This part joins a sampling needle to the vertical slide of a laboratory autosampler. Accessories are hung from it too.

Datum: the slide's front face, its centre line and its lower end.
- Slide: acetal, 27.6 mm wide. Four M3 threads, 8 mm deep, 9 mm either side of centre, at 6.5 and 15.5 mm above the lower end.
- Needle: upright, 5 mm in front of the face, on the centre line. A steel hub is soldered to it: 3.96 mm across and 13 mm long, with a flange 6 mm across and 3 mm thick below. The hub goes in from underneath.
- At the bottom of travel a fixed guide stands 5 mm below the slide's lower end, under the needle.
- Loads: 31.4 N upward on the needle, or 22.3 N hanging.
- Staff change the needle with one hex key.
- 150 a year; occasional acid drips.

Piercing pushes the needle up, so the hub's flange should bear on solid metal and not rely on a screw's grip. A 4 mm hole runs through the block from below and the flange stops against its underside. One M3 set screw from the front only keeps the hub from falling out, and it is all that staff undo.

The underside sits 1.5 mm above the slide's lower end. The 3 mm flange then hangs 1.5 mm below that end and clears the fixed guide by 3.5 mm at full depth.

The block is 27 x 19 x 12 mm, within the slide's width. Four M3 x 16 screws in 3.2 mm deep counterbores reach 7.2 mm into the acetal, most of the thread on offer. An accessory's bracket must share them, in a longer length, as the block has no threads for one.

It is milled from 6061-T6 with 2 mm corners and left bare, so acid drips must be wiped off.

The model, in FreeCAD:

```python
"""Probe clamp. The slide's front face lies at y = 46 and looks along +y; its centre line is at x = 0 and its lower end at z = 133, with z up."""

import FreeCAD as App
import Part
from FreeCAD import Vector

UP = Vector(0, 0, 1)
RIGHT = Vector(0, 1, 0)


def grid(xs, ys, zs):
    """Every point with one of the given x, y and z."""
    listed = lambda v: v if isinstance(v, (list, tuple)) else [v]
    return [Vector(x, y, z) for x in listed(xs) for y in listed(ys) for z in listed(zs)]


def pair(half, middle=0):
    return middle - half, middle + half


CLEARANCE = {2.5: 2.9, 3: 3.4, 4: 4.5, 5: 5.5, 6: 6.6}
COUNTERBORE = {2.5: 5, 3: 6, 4: 8, 5: 10, 6: 11}
Z_FACE = 46
PROBE_Y = 51
SLIDE_HOLES = grid(pair(9), Z_FACE, (139.5, 148.5))
CLAMP_HALF, CLAMP_T, CLAMP_Z, CLAMP_SINK = 13.5, 12, (134.5, 153.5), 3.2
HUB_D = 4


def block(xs, ys, zs, r, along):
    spans = (xs, ys, zs)
    solid = Part.makeBox(*(b - a for a, b in spans), Vector(*(a for a, _ in spans)))
    edges = [e for e in solid.Edges if e.tangentAt(e.FirstParameter).cross(along).Length < 1e-6]
    return solid.makeFillet(r, edges)


def holes(solid, points, way, d, depth):
    """Holes into a face that looks along way."""
    return solid.cut([Part.makeCylinder(d / 2, depth, p, way * -1) for p in points])


def counterbored(solid, points, way, size, sink, depth):
    solid = holes(solid, points, way, CLEARANCE[size], depth)
    return holes(solid, points, way, COUNTERBORE[size], sink)


face = Z_FACE + CLAMP_T
clamp = block(pair(CLAMP_HALF), (Z_FACE, face), CLAMP_Z, 2, RIGHT)
clamp = counterbored(clamp, [p + RIGHT * CLAMP_T for p in SLIDE_HOLES], RIGHT, 3, CLAMP_SINK, CLAMP_T)
clamp = holes(clamp, [Vector(0, PROBE_Y, CLAMP_Z[1])], UP, HUB_D, CLAMP_Z[1] - CLAMP_Z[0])
clamp = holes(clamp, [Vector(0, face, sum(CLAMP_Z) / 2)], RIGHT, 3, face - PROBE_Y)

result = clamp.removeSplitter()
Part.show(result)
```
